Two of these, joined by three pillars, make one wheel that rolls on the inside of a plastic track in a dry classroom; a robot has ten such wheels, so the yearly need is 40,000. The wheel's axis is 24.3 mm above the floor and the track beneath it is 5.3 mm thick. A flanged bearing, 7 mm outside and 8.2 mm over its flange, is pressed into the centre, and M3 screws with 5.5 mm heads hold the pillars on a 9 mm radius; each disc carries up to 35 N, and the robot has to stay light.

The heights fix the radius: 24.3 - 5.3 = 19 mm. At 40,000 a year a flat disc from a progressive die is the cheapest form, and 2 mm aluminium 5052 is thick enough to seat the bearing.

Punching can't hold a bearing fit, so the centre is reamed to 6.99 mm, a light press on the 7 mm ring. A 0.3 mm countersink leads the bearing in and clears the corner under its flange.

Three curved slots, 4.6 mm wide, lie between the screws. They take out 1.2 g per disc, or 25 g per robot. The rim outside them is still 4.5 mm deep, and they end about 3.8 mm from the screw centres, so the heads sit on whole metal. The 3.2 mm screw holes leave some freedom, so both bearings can be lined up on the axle before the last screws are tightened.

CAD program (CadQuery, mm):

```python
"""Wheel disc."""

import math

import cadquery as cq

SHEET = 2  # the disc's thickness
M3_HOLE = 3.2
LEAD_IN = 0.3
WHEEL_R, WHEEL_SCREW_R = 19, 9
WHEEL_SLOT_R, WHEEL_SLOT_W, WHEEL_SLOT_ARC = 12.2, 4.6, 62
BEARING_D = 7
BEARING_SEAT = BEARING_D - 0.01  # a light press fit, N7


def polar(radius, angle):
    a = math.radians(angle)
    return radius * math.cos(a), radius * math.sin(a)


def wheel_slot(middle):
    inner, outer = WHEEL_SLOT_R - WHEEL_SLOT_W / 2, WHEEL_SLOT_R + WHEEL_SLOT_W / 2
    start, end = middle - WHEEL_SLOT_ARC / 2, middle + WHEEL_SLOT_ARC / 2
    return (
        cq.Workplane("XY")
        .moveTo(*polar(outer, start))
        .threePointArc(polar(outer, middle), polar(outer, end))
        .threePointArc(
            polar(math.hypot(WHEEL_SLOT_R, WHEEL_SLOT_W / 2),
                  end + math.degrees(math.atan2(WHEEL_SLOT_W / 2, WHEEL_SLOT_R))),
            polar(inner, end),
        )
        .threePointArc(polar(inner, middle), polar(inner, start))
        .threePointArc(
            polar(math.hypot(WHEEL_SLOT_R, WHEEL_SLOT_W / 2),
                  start - math.degrees(math.atan2(WHEEL_SLOT_W / 2, WHEEL_SLOT_R))),
            polar(outer, start),
        )
        .close()
        .extrude(SHEET)
    )


disc = (
    cq.Workplane("XY")
    .circle(WHEEL_R)
    .polarArray(WHEEL_SCREW_R, 0, 360, 3)
    .circle(M3_HOLE / 2)
    .extrude(SHEET)
)
for middle in (60, 180, 300):
    disc = disc.cut(wheel_slot(middle))

result = (
    disc.faces(">Z")
    .workplane(origin=(0, 0, SHEET))
    .cskHole(BEARING_SEAT, BEARING_SEAT + 2 * LEAD_IN, 90)
)
```
